The left wall of a robot carriage's sheet housing closes the side where 19 air hoses and 4 cables leave; 300 a year. From the housing's lower front corner (y back, z up), it is welded to the front shell's return at y = 16, screws to the carriage plate with M4 at y = 26 and 187, z = 7, and carries the back panel at y = 313 by M4 screws 13 mm in from the outer face at z = 45 and 135; that panel's lower edge is at z = 23. A lid overlaps the outside down to z = 150 and has room beneath it up to z = 201 at the wall, sloping up to z = 225 at 22 mm in from the outer face, the lines pass between y = 46 and 182, z = 85 and 115, and a 17 mm wide switch sticks out at y = 94 up to z = 17. If the carriage overruns its stroke to the left, the wall meets two foam buffers, 32 mm across, at y = 22 and 122, z = 5.

One bend is enough: a wall 297 mm long and a 22 mm flange at the rear for the back panel. I use 2 mm DC01, cut by laser, with two M4 clinch nuts in the flange because the sheet is too thin to tap.

The lines share one window, 170 x 64 mm with 8 mm corners, from y = 30 to 200 and z = 76 to 140. It surrounds the whole bundle, takes an edge grommet and ends 10 mm below the lid's edge, so the lid lifts off without touching a hose.

The wall stops at z = 193, under the lid; the flange's top slopes up with the back panel to z = 210 at its inner edge, 15 mm under the lid there. Its lower rear corner is cut away to z = 23, level with the back panel. A notch 20 mm wide and 19 mm high lets the switch through. In an overrun the buffers press the wall onto the carriage plate, 0.3 mm behind it, which takes the blow; the front screw's head, 2.2 mm high, sinks into the foam. The wall is welded on before powder coating, so the seam is covered too.

CAD program (build123d, mm):

```python
"""Housing side. y and z run from the housing's lower front corner; x = 0 is the housing's middle, so the wall's outer face is at x = -170."""

import math
from collections import namedtuple
from itertools import groupby
from build123d import *

PITCH = {3: 0.5, 4: 0.7, 5: 0.8, 6: 1, 8: 1.25, 10: 1.5, 12: 1.75}
CLEAR = {3: 3.4, 4: 4.5, 5: 5.5, 6: 6.6, 8: 9, 10: 11, 12: 13.5}
COUNTERBORE = {4: 8, 5: 10, 6: 11, 8: 15}
LEAD_IN = 0.4
COVER_PLAY = 0.3                                       # at each side of a cap, cover, lid or housing
CLINCH = {3: (4.2, 6.3, 1.5), 4: (5.4, 7.9, 2)}
CARRIAGE_X = 62
CARRIAGE_Y0 = -70
LIMIT_NOTCH = (12, 32)
NOTCH_H = 19
HOUSING_L, HOUSING_D, HOUSING_T, HOUSING_Z = 340, 313, 2, 497
HOUSING_Y = CARRIAGE_Y0 - HOUSING_T
HOUSING_LIP, HOUSING_SEAM = 22, 16                     # rear flanges and the left side's weld
HOUSING_EAVE, HOUSING_RIDGE, HOUSING_STEP = (162, 193), (72, 300), (200, 23)
LID_T = 1.5
LID_Z = 647
LAMP_D, LAMP_AT = 22, (48, 112)
SLIDER_AT, SLIDER_SCREWS = (185, 107), 56
HOSE_WINDOW = (30, 200, 76, 140)
WINDOW_R = 8
X, Y, Z = Vector(1, 0, 0), Vector(0, 1, 0), Vector(0, 0, 1)
LOW, UPRIGHT = (Align.MIN,) * 3, (Align.CENTER, Align.CENTER, Align.MIN)
Bore = namedtuple("Bore", "at way d depth kind through pitch screw sunk nut lead_ins pin", defaults=(True, 0, None, 0, 0, 0, None))


def bolts(m, length, way, thickness, points, sunk=0, head="Screw"):
    """Clearance holes, with the screw that each takes."""
    return [Bore(Vector(p), way, CLEAR[m], thickness, "clear", screw=(head, m, length), sunk=sunk) for p in points]


def tapped(m, depth, way, points, through=False, pitch=None):
    return [Bore(Vector(p), way, m, depth, "tap", through, pitch or PITCH[m]) for p in points]


def drilled(d, depth, way, points, through=True):
    return [Bore(Vector(p), way, d, depth, "plain", through) for p in points]


def moved(place, point):
    return (place * Pos(point)).position


def turned(place, way):
    return moved(place, way) - place.position


def under(holes, place, own, wall=0, gap=0):
    """Tapped holes in the piece at `own` for the screws of the piece at `place`: through a wall, or blind."""
    shift, out = own.inverse() * place, []
    for b in holes:
        _, m, length = b.screw
        depth = wall or math.ceil(length - b.depth + b.sunk - gap + 1.5 * PITCH[m])
        out += tapped(m, depth, turned(shift, b.way), [moved(shift, b.at + b.way * (b.depth + gap))], bool(wall))
    return out


def clinched(holes, place, own, wall, gap=0):
    """The same for a sheet that is too thin for a thread: holes with a clinch nut behind them."""
    return [Bore(b.at, b.way, CLINCH[b.d][0], wall, "plain", nut=b.d) for b in under(holes, place, own, wall, gap)]


def core_d(b):
    """The drill that comes before tap or reamer."""
    return round((b.d - {"tap": b.pitch, "ream": 0.2 if b.d < 10 else 0.3}.get(b.kind, 0)) * 20) / 20


def core_depth(b):
    """How deep the core of a blind thread or fitting hole is drilled."""
    return b.depth + (math.ceil(2 * b.pitch) or 1)


def mouths(b):
    """The ends of a hole that have a lead-in, each looking into it."""
    return [b, b._replace(at=b.at + b.way * b.depth, way=-b.way)][:b.lead_ins]


def pairs(a, b):
    return [(i * a / 2, j * b / 2) for i in (-1, 1) for j in (-1, 1)]


HALF_TURN = Rot(0, 0, 180)
HOUSING_AT = Pos(CARRIAGE_X, HOUSING_Y, HOUSING_Z)
HOUSING_BACK_AT = HOUSING_AT * Pos(0, HOUSING_D, 0)
LID_AT = Pos(CARRIAGE_X, HOUSING_Y + (HOUSING_D + HOUSING_T) / 2, LID_Z)
LID_D = HOUSING_D + HOUSING_T + 2 * (COVER_PLAY + LID_T)
GABLES_AT = [LID_AT * turn * Pos(0, -LID_D / 2, 0) for turn in (Pos(), HALF_TURN)]
HOUSING_BOLTS = (bolts(4, 10, Y, HOUSING_T, [(x, 0, 7) for x in (-154, -48, 42)], head="Button screw")
                 + [b for side in (-1, 1) for b in bolts(4, 10, -side * X, HOUSING_T, [(side * HOUSING_L / 2, y, 7) for y in (26, 187)], head="Button screw")])
GABLE_HOLES = bolts(4, 8, Y, LID_T, [(side * x, 0, z) for side in (-1, 1) for x, z in ((48, 133), (134, 61))], head="Button screw")
BACK_BOLTS = bolts(4, 8, -Y, HOUSING_T, [(x, HOUSING_T, 90 + z) for x, z in pairs(HOUSING_L - 26, 90)], head="Button screw")
SLIDER_BOLTS = bolts(3, 6, -X, HOUSING_T, [(HOUSING_L / 2, SLIDER_AT[0], SLIDER_AT[1] + side * SLIDER_SCREWS / 2) for side in (-1, 1)], head="Button screw")
SHELL_HOLES = (HOUSING_BOLTS + SLIDER_BOLTS + drilled(LAMP_D + 0.3, HOUSING_T, -X, [(HOUSING_L / 2, *LAMP_AT)])
               + clinched(GABLE_HOLES, GABLES_AT[0], HOUSING_AT, HOUSING_T, COVER_PLAY) + clinched(BACK_BOLTS, HOUSING_BACK_AT, HOUSING_AT, HOUSING_T))
HOUSING_SIDE_HOLES = [b for b in SHELL_HOLES if b.at.X < 0 and b.at.Y > HOUSING_SEAM]


def drill(holes):
    """Cuts a list of holes in the part that is being built. Threads are plain, at their major diameter."""
    for _, like in groupby(holes, key=lambda b: b[2:]):
        like = list(like)
        b = like[0]
        with Locations(*[Plane(h.at, z_dir=h.way) for h in like]):
            Cylinder(b.d / 2, b.depth, align=UPRIGHT, mode=Mode.SUBTRACT)
            if b.sunk:
                Cylinder(COUNTERBORE[b.screw[1]] / 2, b.sunk, align=UPRIGHT, mode=Mode.SUBTRACT)
            if b.kind in ("tap", "ream") and not b.through:
                Cylinder(core_d(b) / 2, core_depth(b), align=UPRIGHT, mode=Mode.SUBTRACT)
        if b.lead_ins:
            with Locations(*[Plane(end.at, z_dir=end.way) for h in like for end in mouths(h)]):
                Cone(b.d / 2 + LEAD_IN, b.d / 2 - LEAD_IN, 2 * LEAD_IN, align=UPRIGHT, mode=Mode.SUBTRACT)


def slab(x0, x1, y0, y1, z0, z1, mode=Mode.ADD):
    with Locations((x0, y0, z0)):
        Box(x1 - x0, y1 - y0, z1 - z0, align=LOW, mode=mode)


def outline(corners, radius=0):
    """A face through corners (a, b), rounded by radius or by a corner's own third number."""
    with BuildSketch() as face:
        Polygon(*[c[:2] for c in corners], align=None)
        for a, b, *own in corners:
            if r := (own[0] if own else radius):
                fillet(face.vertices().sort_by_distance((a, b, 0))[0], r)
    return face.sketch


def folded(path, t):
    """The section of a sheet that follows path and lies t to its left, bent at an inner radius of t."""
    ways = [(Vector(b) - Vector(a)).normalized() for a, b in zip(path, path[1:])]
    near, far = [], []
    for p, before, after in zip(path, [ways[0], *ways], [*ways, ways[-1]]):
        turn = before.cross(after).Z
        q = Vector(p) + Z.cross(before + after) * (t / (1 + before.dot(after)))
        near.append((*p, 2 * t if turn > 1e-6 else t if turn < -1e-6 else 0))
        far.append((q.X, q.Y, t if turn > 1e-6 else 2 * t if turn < -1e-6 else 0))
    return outline(near + far[::-1])


def along_x(face, x0, x1, mode=Mode.ADD):
    """Extrudes a face drawn in (y, z)."""
    extrude(Plane.YZ.offset(x0) * face, x1 - x0, dir=X, mode=mode)


def along_y(face, y0, y1, mode=Mode.ADD):
    """Extrudes a face drawn in (x, z)."""
    extrude(Plane.XZ.offset(-y0) * face, y1 - y0, dir=Y, mode=mode)


def along_z(face, z0, z1, mode=Mode.ADD):
    extrude(Plane.XY.offset(z0) * face, z1 - z0, dir=Z, mode=mode)


def oblong(a0, a1, b0, b1, radius=0):
    return outline([(a0, b0), (a1, b0), (a1, b1), (a0, b1)], radius)


def both_sides(half):
    """A symmetric outline from its right half."""
    return half + [(-a, *rest) for a, *rest in half[::-1]]


def gable(bottom):
    return outline(both_sides([(HOUSING_L / 2, bottom), (HOUSING_L / 2, HOUSING_EAVE[1]), HOUSING_EAVE, HOUSING_RIDGE]))


def housing_walls(path):
    along_z(folded(path, HOUSING_T), 0, HOUSING_RIDGE[1])
    along_y(gable(0), 0, HOUSING_D, Mode.INTERSECT)
    slab(-HOUSING_L / 2, HOUSING_L / 2, HOUSING_STEP[0], HOUSING_D, 0, HOUSING_STEP[1], Mode.SUBTRACT)


x = HOUSING_L / 2
with BuildPart() as side:
    housing_walls([(HOUSING_LIP - x, HOUSING_D), (-x, HOUSING_D), (-x, HOUSING_SEAM)])
    along_x(oblong(*HOSE_WINDOW, WINDOW_R), -x, HOUSING_T - x, Mode.SUBTRACT)
    slab(-x, HOUSING_T - x, *(y - HOUSING_Y for y in LIMIT_NOTCH), 0, NOTCH_H, Mode.SUBTRACT)      # for the limit switch
    drill(HOUSING_SIDE_HOLES)

result = side.part
```
